- Carries the shaft ends on one side of a motorcycle gearbox. Datum: crankcase face z = 0, outward positive; input axis x = y = 0. The crankcase is drilled to suit.
- Input bearing 62 x 17 mm, z 0 to 17; its shaft passes through.
- Output bearing 42 x 16 mm at (-50.4, 48.6), z 0 to 16. Its shaft ends at z 19.5, with a 13 mm bore that needs metered oil.
- Drum bearing 47 x 12 mm at (-68.5, -17.2), z 2 to 14, fitted from outside.
- Fork rods 12 mm at (-93.4, 2.9) and (-40.0, -31.7).
- Oil pipe 6 mm at (31.8, 41.4), 12 mm deep, 3 bar.
- Detent lever's M6 pivot at (-77, 27.3), seat at z 16.
- Retainers hold the bearings' outer rings.
- Up to 8 kN per shaft bearing; oil at -10 to 120 °C.
- 40,000 a year.

The plate joins many bores at different heights, and at 40,000 a year that is a pressure die casting in aluminium A380. Most pocket floors are 4 mm thick, and thick places are cored from behind to keep the walls even. Outer walls have 1.5° of draft and pockets 3°. The joint face and bearing seats carry 0.5 mm of stock for machining.

The seats are bored 0.025 mm under the outer rings, each against a shoulder 2.5 to 3 mm wide. At 8 kN the output seat sees 8,000 / (42 x 16) = 12 MPa.

The output bearing sits in a closed boss. A 6.2 mm gallery, drilled from the plate's edge, brings oil there from the pipe. A cast nozzle of 12.5 mm enters the shaft's 13 mm bore by 3 mm, and its 1.5 mm orifice meters the flow without a rubbing seal.

The part in CadQuery (millimetres):

```python
"""Bearing plate."""

import cadquery as cq
from math import acos, atan2, cos, degrees, radians, sin, tan


def polar(radius, angle):
    return cq.Vector(radius * cos(radians(angle)), radius * sin(radians(angle)))


def heading(way):
    return degrees(atan2(way.y, way.x))


CENTRES, SHAFT_LINE = 70, 136
INPUT, OUTPUT, DRUM = cq.Vector(0, 0), polar(CENTRES, SHAFT_LINE), cq.Vector(-68.5, -17.2)
ROD_PITCH = 32
RODS = [DRUM + polar(ROD_PITCH, angle) for angle in (141, -27)]
PIVOT = cq.Vector(-77, 27.3)
INPUT_BEARING, OUTPUT_BEARING = (25, 62, 17, 0), (20, 42, 16, 0)  # 6305 and double-row 3004
DRUM_BEARING = (25, 47, 12, 2)
LEAD_IN = 0.5
N7 = 0.025  # an outer ring in the plate, which is heated to take it; retainers hold all three when the oil is hot
INPUT_SEAT, OUTPUT_SEAT, DRUM_SEAT = (size[1] - N7 for size in (INPUT_BEARING, OUTPUT_BEARING, DRUM_BEARING))
RIM, DECK, FLOOR, CAP, RING, EAR = 20, 14, 4, 26, 21, 4
DRAFT, POCKET_DRAFT, CAST_STOCK = 1.5, 3, 0.5
BOLT_BOSS, BOLT_HOLE, BOLT_PAD, SPOT_FACE, CAP_R, RING_R, LIP_R = 7.3, 8.5, 0.5, 14, 25.3, 38.5, 28.5
HIGH_BOLTS = [(47.5, 13.5), (20.5, 55), (-6, 93.5), (-104.5, 79.5), (-111.5, 39)]
LOW_BOLTS = [(-108.5, -6), (-57, -46.5), (36.5, -36.5)]
BOLT_SEATS = [(HIGH_BOLTS, RIM + BOLT_PAD), (LOW_BOLTS, DECK + BOLT_PAD)]  # for M8 socket screws, ISO 4762
DOWELS, DOWEL_HOLE, DOWEL_SEAT = [(3, 86.3), (-113, 26), (43, -24)], 6.5, (10, 7)  # seats for hollow dowels
POST, POST_TOP, PIN_BOSS, PIVOT_TOP = (-118.5, 12.5), 28, (-43.2, 26), 16
BLIND_THREADS = [(POST, POST_TOP, (5, 0.8, 12), 6.5), (PIN_BOSS, CAP + 0.5, (6, 1, 7), 8)]  # place, top, thread, chamfer
DATE_PAD, EJECTOR_PADS = (-10, 70), [(-24, 94), (-126, 25)]
GALLERY_WAY, GALLERY_LENGTH, GALLERY_Z, GALLERY_R = -5, 90, 24, 7
GALLERY_BORE = 6.2
BORE_Z = 26.5
GALLERY_DEPTH = 88
PLUG_D = 8
PLUG_SEAT = 5
PASSAGE = 5.5
NOZZLE_D, NOZZLE_Z, ORIFICE, ORIFICE_X = 12.5, (16.5, 22), 1.5, 2.8  # meters the oil into the output shaft
GALLERY = cq.Location(OUTPUT, (0, 0, 1), GALLERY_WAY)
GALLERY_MOUTH = GALLERY * cq.Location((GALLERY_LENGTH, 0, BORE_Z), (0, 1, 0), 90)
PIPE = OUTPUT + polar(82.5, GALLERY_WAY)
PIPE_SPIGOT = 6
PIPE_SEAT = 12
TAB_SCREWS = [polar(41.5, angle) for angle in (135, 202, 303)]
ROD_SCREWS = [cq.Vector(-98.4, 13.7), cq.Vector(-26.5, -39.5)]
DRUM_SCREW_PITCH, DRUM_SCREW_ANGLES = 28.5, (98, 53)
DRUM_SCREWS = [DRUM + polar(DRUM_SCREW_PITCH, angle) for angle in DRUM_SCREW_ANGLES]
ROD_D = 12
ROD_RING_Z = 12
ROD_RING_SEAT = 14
DETENT_WAY = 43
ROLLER_PITCH = 23.8
ROLLER_AT = DRUM + polar(ROLLER_PITCH, DETENT_WAY)
LEVER_WAY = heading(ROLLER_AT - PIVOT)
LEVER_FRAME = cq.Location(PIVOT, (0, 0, 1), LEVER_WAY)
SPRING_RIB = 9.65


def belt(wheels, z):
    """The straight runs, at height z, of a belt that runs anticlockwise round wheels (x, y, radius); a negative radius makes a hollow."""
    runs = []
    for (x0, y0, r0), (x1, y1, r1) in zip(wheels, wheels[1:] + wheels[:1]):
        way = cq.Vector(x1 - x0, y1 - y0)
        out = polar(1, heading(way) - degrees(acos((r0 - r1) / way.Length)))
        runs.append((cq.Vector(x0, y0, z) + out * r0, cq.Vector(x1, y1, z) + out * r1))
    return runs


def belt_face(runs):
    """The face inside a belt."""
    edges = []
    for (start, end), (after, _) in zip(runs, runs[1:] + runs[:1]):
        edges += [cq.Edge.makeLine(start, end), cq.Edge.makeTangentArc(end, end - start, after)]
    return cq.Face.makeFromWires(cq.Wire.assembleEdges(edges))


def wheel(centre, radius):
    at = cq.Vector(centre)
    return (at.x, at.y, radius)


def drafted(wheels, z0, z1, angle, edge=0):
    """A belt's outline at z0, tapering to z1, where its edge is rounded."""
    inset = abs(z1 - z0) * tan(radians(angle))
    wide, narrow = belt(wheels, z0), belt([(x, y, r - inset) for x, y, r in wheels], z1)
    faces = [belt_face(wide), belt_face(narrow)]
    for i, (x, y, r) in enumerate(wheels):
        # the flat side along a run, and the cone round the wheel before it
        (a, b), (c, d) = wide[i], narrow[i]
        faces.append(cq.Face.makeFromWires(cq.Wire.makePolygon([a, b, d, c], close=True)))
        centre, sense = cq.Vector(x, y, z0), 1 if r > 0 else -1
        start = wide[i - 1][1]
        turn = sense * (heading(a - centre) - heading(start - centre)) % 360
        section = cq.Wire.makePolygon([centre, start, narrow[i - 1][1], cq.Vector(x, y, z1)], close=True)
        wedge = cq.Solid.revolve(section, [], turn, centre, centre + cq.Vector(0, 0, sense))
        faces.append(cq.Workplane(obj=wedge).faces("%CONE").val())
    body = cq.Workplane(obj=cq.Solid.makeSolid(cq.Shell.makeShell(faces)).fix())
    if edge:
        body = body.faces(">Z" if z1 > z0 else "<Z").edges().fillet(edge)
    return body


def turned(profile):
    """The solid of a closed profile of (radius, z)."""
    return cq.Workplane("XZ").polyline(profile).close().revolve(360, (0, 0, 0), (0, 1, 0))


def boss(centre, radius, z0, z1, edge=0.6, foot=1.5):
    """A round cast boss that stands on z0 with a fillet at its foot."""
    wide = radius + (z1 - z0) * tan(radians(DRAFT))
    slope, trim = polar(1, 90 + DRAFT), tan(radians((90 - DRAFT) / 2))
    low = cq.Vector(wide, z0) + slope * (foot * trim)
    high = cq.Vector(radius, z1) - slope * (edge * trim)
    return (
        cq.Workplane("XZ")
        .moveTo(0, z0 - 1)
        .lineTo(wide + foot, z0 - 1)
        .lineTo(wide + foot, z0)
        .lineTo(wide + foot * trim, z0)
        .tangentArcPoint((low.x, low.y), relative=False)
        .lineTo(high.x, high.y)
        .tangentArcPoint((radius - edge * trim, z1), relative=False)
        .lineTo(0, z1)
        .close()
        .revolve(360, (0, 0, 0), (0, 1, 0))
        .translate(cq.Vector(centre))
    )


def tapped(d, pitch, depth):
    """A blind tapped hole below z = 0."""
    core, end = (d - pitch) / 2, -depth - 2 * pitch
    return turned([(0, 0), (0, end - 0.6 * core), (core, end), (core, -depth), (d / 2, -depth), (d / 2, 0)])


def by_cap(angle, radius):
    """A pocket's corner next to the closed boss."""
    return wheel(OUTPUT + polar(CAP_R + radius + 0.2, angle), radius)


def gallery_section(x, radius, low):
    """Round above its axis and drafted below it, down to z = low."""
    foot = radius - 1 + tan(radians(DRAFT)) * (GALLERY_Z - low)
    way = cq.Vector(-foot, low - 1 - GALLERY_Z)
    out = polar(1, heading(way) - degrees(acos((radius - 1) / way.Length)))
    shoulder = cq.Vector(0, GALLERY_Z) + out * radius
    side = shoulder.x + (shoulder.y - low) * out.y / out.x
    return (
        cq.Workplane("YZ", origin=(x, 0, 0))
        .moveTo(side, low)
        .lineTo(shoulder.x, shoulder.y)
        .threePointArc((0, GALLERY_Z + radius), (-shoulder.x, shoulder.y))
        .lineTo(-side, low)
        .close()
    )


def make_gallery():
    """The oil gallery along x, heavier at its plugged end."""
    r, big, step = GALLERY_R, GALLERY_R + 1, GALLERY_LENGTH - 12
    neck = [gallery_section(step - 4, r, DECK).val(), gallery_section(step, big, DECK).val()]
    beyond = cq.Plane(origin=(GALLERY_LENGTH, 0, GALLERY_Z), xDir=(0, 1, 0), normal=(1, 0, tan(radians(DRAFT))))
    gallery = (
        gallery_section(0, r, DECK).extrude(step - 4)
        .union(cq.Solid.makeLoft(neck, True))
        .union(gallery_section(step, big, -CAST_STOCK).extrude(13))
        .cut(cq.Workplane(beyond).rect(40, 100).extrude(5))
        .union(cq.Workplane(origin=(0, 0, GALLERY_Z)).sphere(r - 0.02))
    )
    # the blend into the closed boss
    blend = (
        cq.Sketch()
        .push([((r + 1.2) / 2, CAP + 0.15)])
        .rect(r + 1.2, 2.3)
        .reset()
        .push([(r + 1.1, CAP + 2.1)])
        .circle(2.15, mode="s")
        .reset()
    )
    nose = cq.Workplane("YZ").placeSketch(blend).revolve(180, (0, 0, 0), (0, 1, 0))
    flank = cq.Workplane("YZ").placeSketch(blend).extrude(18.5)
    return gallery.union(nose).union(flank).union(flank.mirror("XZ"))


def make_plate_casting():
    high, low = ([wheel(at, BOLT_BOSS) for at in bolts] for bolts in (HIGH_BOLTS, LOW_BOLTS))
    outline = [wheel(POST, 9.5), (-121, -1.2, -4), low[0], (-110, -33.5, -16), wheel(DRUM, 28), (-68, -50.5, -4), low[1], (-46, -53.5, -5),
               wheel(INPUT, 48.5), (26, -47.5, -4.5), low[2], wheel(DOWELS[2], 8.5), (53, -11, -7), (50.5, 2, -4), high[0], (46, 29.5, -8),
               (35.5, 45, 3), (31, 52, -3), high[1], (21.5, 75.5, -13), wheel(DOWELS[0], 8.3), (3, 98, -2.5), high[2],
               (-26, 112, -19.5), (-91.5, 98, -15), high[3], (-112, 68, -6), (-114.5, 53.5, -6), wheel(HIGH_BOLTS[4], 8.3)]
    decks = [[(-140, 27, 3), (-140, -65, 3), (65, -65, 3), (65, -10, 3), (41.5, -9, 3), wheel(INPUT, -RING_R), (-39, 17, 3.5),
              (-72, 41, 3), (-100.5, 36, 3), wheel(HIGH_BOLTS[4], -7.6)],
             [(12, 70, 3), (25, 100, 3), (6, 100, 3), (3, 86, 3)]]
    cap = wheel(OUTPUT, -CAP_R)
    pockets = [(RIM, FLOOR, [(-88.5, 75.8, 2.6), by_cap(140, 2.4), cap, by_cap(52, 2.4), (-20.5, 85.5, 3)]),
               (RIM, FLOOR, [(-98.7, 69.8, 3), (-102, 45.5, 3.3), by_cap(180, 2.4), cap, by_cap(156, 2.4)]),
               (RIM, 16, [(-8.5, 81.5, 4), by_cap(37, 2), cap, by_cap(4, 2), (11, 49, 2)]),
               (16, 10, [(-18.5, 55.3, 1.7), (7, 53, 1.8), (4.5, 57.5, 1.8)]),
               (DECK, FLOOR, [(-99.7, 34.5, 2.6), (-100.7, 26, 2.6), wheel(ROD_SCREWS[0], -8.5), (-88, 17, 2.4), wheel(PIVOT, -9.3), (-80.5, 38.7, 2.2)])]
    fields = [[(-99, -5.8, 1.5), (-100, -24, 1.5), (-96, -26, 1.5), wheel(DRUM, -26), (-94.5, -7.3, 1.5)],
              [(-49, -36.5, 1.5), (-46, -52, 1.5), (-38.5, -52, 1.5), (-38.5, -42.3, 1.5), wheel(RODS[1], -8.5)]]
    ears = [[(-31.5, 93.5, 1.5), (-31, 88, 1.5), (-10, 90, 1.5), (-10, 98, 1.5)], [(-126, 26, 3.5), (-126.5, 12, 2), (-115, 14, 2), (-119, 31, 2)]]
    plate = drafted(outline, -CAST_STOCK, RIM, DRAFT, 0.8)
    for deck in decks:
        plate = plate.cut(drafted(deck, RIM + 1, DECK, POCKET_DRAFT, 1.2))
    for top, floor, pocket in pockets:
        plate = plate.cut(drafted(pocket, top, floor, POCKET_DRAFT, 1.2))
    for field in fields:
        plate = plate.cut(drafted(field, DECK + 1, DECK - 1.2, POCKET_DRAFT, 0.8))
    for ear in ears:
        plate = plate.union(drafted(ear, -CAST_STOCK, EAR, POCKET_DRAFT, 0.6))
    # closed boss over the output bearing, ring round the input bearing
    plate = plate.union(turned([(0, DECK - 2), (CAP_R - 0.1, DECK - 2), (CAP_R - 0.4, RIM + 0.5), (20.5, CAP), (0, CAP)]).translate(OUTPUT))
    plate = plate.union(turned([(0, RIM - 1), (RING_R - 0.5, RIM - 1), (RING_R - 1.5, RING), (0, RING)]))
    plate = plate.union(cq.Workplane(obj=make_gallery().val().moved(GALLERY)))
    # bosses, the rib that the spring bears on, and pads
    plate = plate.union(boss(POST, 7, DECK, POST_TOP, foot=1))
    plate = plate.union(boss(PIN_BOSS, 7.2, DECK, CAP + 0.5))
    plate = plate.union(boss(PIVOT, 7.3, DECK, PIVOT_TOP, foot=0.8))
    rib = drafted([(9, SPRING_RIB, 1.2), (19, SPRING_RIB, 1.2), (15, 18, 1.2), (7, 13, 1.2)], DECK - 1, RING, POCKET_DRAFT, 0.5)
    plate = plate.union(cq.Workplane(obj=rib.val().moved(LEVER_FRAME)))
    pads = [cq.Solid.makeCone(6.7, 6.6, 2, cq.Vector(*at, seat + CAST_STOCK - 2)) for centres, seat in BOLT_SEATS for at in centres]
    pads.append(cq.Solid.makeCone(6.3, 5.8, 1, cq.Vector(*DATE_PAD, 15.5)))
    pads += [cq.Solid.makeCone(2.2, 1.9, 0.8, cq.Vector(*at, EAR - 0.4)) for at in EJECTOR_PADS]
    for pad in pads:
        plate = plate.union(cq.Workplane(obj=pad))
    # cored from behind
    cores = [core.val() for core in plate_hollows() + cored_seats()]
    return cq.Workplane(obj=plate.val().cut(*cores).clean())


def plate_hollows():
    """Cored from behind to keep the walls even"""
    ring = wheel(INPUT, -35.3)
    hollows = [(12.5, [(-8, 83, 3), (-25.5, 64.5, 2), (4.5, 64, 2)]),
               (6, [(-19, 57.5, 2), (-19, 55, 2), (10, 52, 2), (4, 57, 2)]),
               (16, [(-24, 48.5, 2), (-24.7, 37, 2), (-21.5, 31, 2), ring, (32, 24, 2.2), (22.5, 43.5, 2.2)]),
               (10, [(-37.3, -8, 2.5), ring, (-33, 19.5, 2.5), (-66, 21.5, 2.5), (-64, 14, 2.5), wheel(DRUM_SCREWS[1], -6)]),
               (10, [(-119, 13, 3.5), (-108, 5.5, 3), (-108.5, 14, 2.5)]),
               (10, [(-99, -13, 2.4), (-98.5, -9, 2.4)]), (10, [(-82, 11, 2.4), (-76.5, 18.5, 2.4)]), (10, [(-48, -42, 2.4), (-34, -43, 2)]),
               *[(top, [wheel(polar(38.5, start), 3), wheel(INPUT, 41.3), wheel(polar(38.5, end), 3), ring]) for top, start, end in ((16, -4, 22), (10, -46, -17), (10, -147, -68))]]
    cores = {10: [(-74, 36.5), (-69, 30), (-18.5, -42.5), (-120, 20), (-106, 20)], 13: [(12, 59), (-36.5, 26.5), (-30, 21), (-96, 77.5), (-25.5, 57), (-14, 89)]}
    savers = [turned([(0, -CAST_STOCK), (2.3, -CAST_STOCK), (1.6, top - 0.6), (1, top), (0, top)]).translate(cq.Vector(at)) for top, places in cores.items() for at in places]
    under_gallery = [cq.Workplane(obj=drafted([(start, 0, 2.5), (end, 0, 2.5)], 12, NOZZLE_Z[1], 2, 0.5).val().moved(GALLERY)) for start, end in ((14, 17.9), (27.3, 71))]
    return [*savers, *under_gallery, *(drafted(hollow, -CAST_STOCK, top, POCKET_DRAFT, 1) for top, hollow in hollows)]


def cored_seats():
    """The three bearing seats as cast, with stock for boring. The roof of the closed boss carries the nozzle."""
    (a, a_top), (b, b_top), (c, c_top) = ((size[1] / 2 - CAST_STOCK, size[2] + size[3]) for size in (INPUT_BEARING, OUTPUT_BEARING, DRUM_BEARING))
    back, c_floor = -CAST_STOCK, DRUM_BEARING[3] + CAST_STOCK
    (tip, root), nozzle = NOZZLE_Z, NOZZLE_D / 2 + CAST_STOCK
    room = turned([(0, back), (b + 0.2, back), (b - 0.3, b_top - CAST_STOCK), (18.5, b_top - CAST_STOCK), (18, root - 1.5), (16.5, root), (0, root)])
    room = room.cut(turned([(4.75, tip), (nozzle - 0.25, tip), (nozzle, root), (4.5, root)]))
    return [turned([(0, back), (a + 0.2, back), (a - 0.3, a_top - CAST_STOCK), (LIP_R - 0.2, a_top - CAST_STOCK), (LIP_R, RING), (0, RING)]),
            room.translate(OUTPUT),
            turned([(0, back), (20.6, back), (20.4, c_floor), (c - 0.3, c_floor), (c + 0.2, c_top), (0, c_top)]).translate(DRUM)]


def drilled(centres, d, z, depth):
    """Round holes that go up from z."""
    return cq.Workplane(origin=(0, 0, z)).pushPoints(centres).circle(d / 2).extrude(depth)


plate = make_plate_casting().cut(cq.Workplane("XY").rect(400, 400).extrude(-5))
# bearing seats, each from its mouth to its floor
for centre, d, mouth, floor in ((INPUT, INPUT_SEAT, 0, INPUT_BEARING[2]), (OUTPUT, OUTPUT_SEAT, 0, OUTPUT_BEARING[2]), (DRUM, DRUM_SEAT, DECK, DRUM_BEARING[3])):
    lead = LEAD_IN if floor > mouth else -LEAD_IN
    plate = plate.cut(turned([(0, mouth), (d / 2 + LEAD_IN, mouth), (d / 2, mouth + lead), (d / 2, floor), (0, floor)]).translate(centre))
# the nozzle and its orifice
around_nozzle = turned([(NOZZLE_D / 2, OUTPUT_BEARING[2]), (NOZZLE_D / 2 + 8, OUTPUT_BEARING[2]), (NOZZLE_D / 2 + 8, NOZZLE_Z[1]), (NOZZLE_D / 2, NOZZLE_Z[1])])
for tool in (around_nozzle, drilled([(ORIFICE_X, 0)], ORIFICE, 0, BORE_Z)):
    plate = plate.cut(cq.Workplane(obj=tool.val().moved(GALLERY)))
# holes from the joint face
holes = [(HIGH_BOLTS + LOW_BOLTS, BOLT_HOLE, RING), (DOWELS, DOWEL_HOLE, RING), (DOWELS, *DOWEL_SEAT), (RODS, ROD_D, DECK), (TAB_SCREWS, 6, CAP),
         ([PIPE], PIPE_SPIGOT, PIPE_SEAT + 1), ([PIPE], PASSAGE, BORE_Z - 1)]
for centres, d, depth in holes:
    plate = plate.cut(drilled(centres, d, 0, depth))
plate = plate.cut(cq.Workplane(obj=cq.Solid.makeCone(PIPE_SPIGOT / 2 + 0.3, 0, PIPE_SPIGOT / 2 + 0.3, PIPE)))
# from the front: spot faces, seats for the rods' rings, tapped holes
for centres, seat in BOLT_SEATS:
    plate = plate.cut(drilled(centres, SPOT_FACE, seat, 12))
plate = plate.cut(drilled(RODS, ROD_RING_SEAT, ROD_RING_Z, DECK - ROD_RING_Z))
plate = plate.cut(drilled(ROD_SCREWS, 6, 0, DECK))
plate = plate.cut(drilled(DRUM_SCREWS, 5, 0, DECK))
plate = plate.cut(drilled([PIVOT], 6, 0, PIVOT_TOP))
for centre, top, thread, mouth in BLIND_THREADS:
    plate = plate.cut(tapped(*thread).translate(cq.Vector(*centre, top)))
    plate = plate.cut(cq.Workplane(obj=cq.Solid.makeCone(0, mouth / 2, mouth / 2, cq.Vector(*centre, top - mouth / 2))))
# the gallery, with a seat for its plug
r, seat = GALLERY_BORE / 2, PLUG_D / 2
bore = turned([(0, 1), (0, -GALLERY_DEPTH - 0.6 * r), (r, -GALLERY_DEPTH), (r, -PLUG_SEAT - 0.6 * (seat - r)), (seat, -PLUG_SEAT), (seat, 1)])
plate = plate.cut(cq.Workplane(obj=bore.val().moved(GALLERY_MOUTH)))

result = plate
```
